On the 12 mm pitch shaft of a robot's wrist, one spacer on each side fills the gap between a shim and the bearing in the forearm plate. The gap is 15.0 mm. Measure from the shim.

The bearing's inner ring is 15.6 mm across. Touch only that; its outer ring moves against the shaft.

Two things have to get through, both 10 mm from the shim. On the right, a hardened 5 mm pin is pressed through the shaft. It ends 7 mm from the axis on one side and sticks out 23 mm on the other, where it meets the pitch stops. The shaft takes that blow, and the spacer must stay out of it. On the left, two 1 mm wires pass in to a groove in the shaft.

I would like the same part on both sides: 600 a year. Side load is slight.

A short tube does this, turned and drilled from 6061 bar.

It is 14.95 mm long, so 0.05 mm of play remains in the gap and the bearings are not squeezed. The outside is 15 mm, just inside the bearing's inner ring, so it cannot rub on the outer one. The bore is 12.2 mm and slides over the shaft.

One cross hole of 5.2 mm, 10 mm from the inner end, goes through both walls. It must, because the pin's short end, at 7 mm from the axis, still lies within the far wall. With 0.1 mm of room all round, the pin passes its load to the shaft and not to the tube.

The same hole lets two 1 mm wires in on the left. Drilling it in a jig keeps the 10 mm true, so one part serves both sides.

The hole's rims are broken by 0.3 mm in both walls, outside and in the bore. The wires bend over them each time the wrist pitches, and sharp rims can cut their insulation.

The part in build123d (millimetres):

```python
"""Wrist spacer. The pitch striker passes the right one, the roll switch's wires the left one"""

import math
from build123d import *

EDGE = 0.5  # lead-in on turned pieces
F6901 = (12, 24, 6, 26.5, 1.5)  # joints
FORE_W = 58
IDLER_L = 26  # over its bearings
SPACER_D, SPACER_L, END_PLAY = 15, 10, 0.05
STACK_W = 1.5 * SPACER_L + IDLER_L  # from the arm's middle plane to where the wrist pulley ends and the shim begins
SHAFT_D = 12
SHIM = (12, 18, 0.5)  # on each side of a side gear; they are chosen to set its mesh
STRIKER_W = 51.5
PITCH_STRIKER = (5, 30)
RIM_BREAK = 0.3  # of the cross hole's rims, which the wires bend over
RADIAL = Rot(0, 90, 0)  # turns z onto x


def turned(outside, bore=(), edge=EDGE):
    """Half the section of a turned piece. outside and bore read z, diameter, z, diameter, ... z; edges that stand out are broken."""

    def flank(steps, out):
        zs, rs, points = steps[::2], [d / 2 for d in steps[1::2]], []
        for k, r in enumerate(rs):
            for z, way, j in ((zs[k], 1, k - 1), (zs[k + 1], -1, k + 1)):
                step = (r - rs[j]) * out if 0 <= j < len(rs) else math.inf
                c = min(edge, (zs[k + 1] - zs[k]) / 3, step / 2)
                points += [(r - out * c, z), (r, z + way * c)][::way] if r and c >= 0.2 else [(r, z)]
        return points

    with BuildSketch(Plane.XZ) as half:
        Polygon(*flank(outside, 1), *flank(bore or (outside[0], 0, outside[-1]), -1)[::-1], align=None)
    return half.sketch


def spacer(length):
    with BuildPart() as tube:
        revolve(turned((END_PLAY / 2, SPACER_D, length - END_PLAY / 2), (END_PLAY / 2, SHAFT_D + 0.2, length - END_PLAY / 2), 0.2))
    return tube.part


WRIST_SPACER_W = STACK_W + SHIM[2]
WRIST_SPACER_L, WRIST_SPACER_HOLE = FORE_W - F6901[4] - WRIST_SPACER_W, PITCH_STRIKER[0] + 0.2

with BuildPart() as tube:
    add(Rot(0, 0, 90) * spacer(WRIST_SPACER_L))  # turned, to keep the seam of its faces clear of the hole
    with Locations(Pos(0, 0, STRIKER_W - WRIST_SPACER_W) * RADIAL):
        Hole(WRIST_SPACER_HOLE / 2)
    chamfer(tube.edges().filter_by(GeomType.BSPLINE), RIM_BREAK)  # the hole's rims, outside and in the bore

result = tube.part
```
